The cover of a spraying drone ends in a free edge above the body plate, on both sides. Something must fill that gap, or mist reaches the electronics.

- Datum: centre of the plate, x outward, y along the body, mm.
- The edge is 2 wide and stops 2.8 above the plate. Its outer side runs at x = 147.5 for |y| up to about 100, then curves out on a slant to about (209, ±173). There it bends and runs on at x = 211.5, still above the plate, to the plate's rim at |y| of about 221. Its last 26, to about (200, ±244), hang over one of the drone's arms, 5.9 above it.
- The cover is taken off for service and doesn't return to quite the same place.
- Two screw heads, 7.6 wide and 2.2 high, stand on the plate at (140, ±55). More heads, 9.5 wide, stand outside the edge at (157, ±104), (184, ±131) and (210, ±157).
- The cover is thin plastic on four screws, and must not be bent by the seal.
- Rain and washing; 300 a year.

A thin cover can't press hard, so the seal is soft foam, 4 mm thick. Closed to 2.8 mm it is squeezed 1.2 mm, or 30%.

It is a flat strip that follows the edge: straight along the waist, with a slanted arm at each end and a leg from there to the plate's rim. At about 26 mm wide it is much broader than the 2 mm edge. At the waist it reaches 4.5 mm outside the edge and 19.5 mm inside, so a cover that is put back a little askew still lands on foam. On the slant its outer side stays inside the arm screws' heads; at the waist it just touches the nearest one, and gives way.

Two 9 mm holes let the 7.6 mm screw heads through. The heads are 2.2 mm high, so they stay below the squeezed foam and never touch the edge. The corners have 3 mm radii. A simple steel-rule die cuts strip and holes in one stroke.

A strip that ended with the slant would leave the edge at about (210, ±176). At each end 45 mm of the gap, up to the plate's rim, would stay open and let mist in. So each slanted end runs on in a leg from x = 190 to x = 216, which is cut off along the rim.

The edge's last 26 mm, over the drone's arm, lie beyond the plate, and this strip can't close them. They need a separate foam pad on that arm, which is asked of the arm's designer: 8 mm thick, which the edge closes to 5.9 mm, 14 mm along the arm and 28 mm across it, from the arm's middle toward the edge's end. It lies against the plate's rim and is glued down over the arm's rounded shoulder, where the gap grows. Until the arm has this pad, mist still gets in there.

CAD program (CadQuery, mm):

```python
"""Canopy seal."""

import cadquery as cq

BOTH = (-1, 1)
BODY_X = 154
BEAM_SCREWS = [(BODY_X - 14, y) for y in (-55, 55)]
SEAL_T = 4
SEAL_W = 26


SEAL_OUTSIDE, SEAL_INSIDE = [(216, 216), (216, 170), (152, 110)], [(152 - SEAL_W, 121), (216 - SEAL_W, 181), (216 - SEAL_W, 245)]  # under the canopy's edge, up to the plate's rim
SEAL_OUTLINE, SEAL_HOLE_D = [(x, j * y) for j in BOTH for x, y in (SEAL_INSIDE + SEAL_OUTSIDE)[::j]], 9


def make_canopy_seal():
    return (
        cq.Workplane("XY")
        .polyline(SEAL_OUTLINE)
        .close()
        .extrude(SEAL_T)
        .edges("|Z")
        .fillet(3)
        .faces(">Z")
        .workplane(origin=(0, 0, 0))
        .pushPoints(BEAM_SCREWS)
        .hole(SEAL_HOLE_D)
    )


result = make_canopy_seal()
```
